Design the conductor that takes 650 A continuously through the cover of an oil-filled transformer, and also draws the bushing's porcelain together. Each transformer has three, so 900 a year.

All heights are from the cover's top face. The thread is M20 at both ends.
- Porcelain with a 22 mm bore surrounds the stem from -40 to +62.
- A rubber ring with a 20 mm hole seals on it from +62 to +67. Above the ring come a cap, a thin nut and a contact nut, up to +93.
- On that nut lie a 10 mm copper link, washers of 4 and 5 mm and an 18 mm nut.
- Below, a washer and a contact nut fill -40 to -55. Under them come a 2 mm contact washer, an 8 mm aluminium conductor, washers of 4 and 5 mm and an 18 mm nut.

The top stands in damp outdoor air down to -45 °C, the lower end in oil of up to 84 °C (estimated). The tank holds up to 30 kPa, and oil must not creep up the stem.

One rod has to be conductor, tie bolt and sealing face.

I use copper ETP. At the M20 thread's 245 mm² it carries 650 / 245 = 2.7 A/mm². Free-cutting brass conducts about a quarter as well, so a brass stem of this size would give about four times the heat.

The length follows from the two stacks. The upper one ends at +130 and the lower one at -92. The stem runs from -95 to +133, so 3 mm stands out of each end nut: 228 mm in all.

The threads are turned from both ends, 66 mm at the top and 58 mm at the bottom, with a plain 20 mm shank between them. The upper thread stops at +67, exactly where the rubber ring ends. A thread under the ring would give the oil a spiral way out.

Both ends have 2 mm chamfers to start the nuts. The stem is tinned, so the threads that pass current to the contact nuts do not oxidise.

The model, in build123d:

```python
"""Output stem. Origin: its lower end, 95 mm below the cover's top face."""

from build123d import *

OUTPUT_X = (-243, -129, -15)
OUTPUT = {"stem": 20, "hole": 45, "d": 70, "h": 60, "length": 228, "under": 95, "threads": (58, 66), "seat": 12, "washers": (4, 5), "at": OUTPUT_X}
BACK = Rot(-90, 0, 0)
RIGHT = Rot(0, 90, 0)


def pegs(d, start, end, at=((0, 0),), axis="Z", mode=Mode.ADD):
    """Cylinders from start to end along an axis; at gives the other two coordinates in the order x, y, z."""
    mid = (start + end) / 2
    with Locations([{"X": Pos(mid, u, v) * RIGHT, "Y": Pos(u, mid, v) * BACK, "Z": Pos(u, v, mid)}[axis] for u, v in at]):
        Cylinder(d / 2, abs(end - start), mode=mode)


kind = OUTPUT

with BuildPart() as part:
    pegs(kind["stem"], 0, kind["length"])
    chamfer(part.edges().filter_by(GeomType.CIRCLE), kind["stem"] / 10)

result = part.part
```
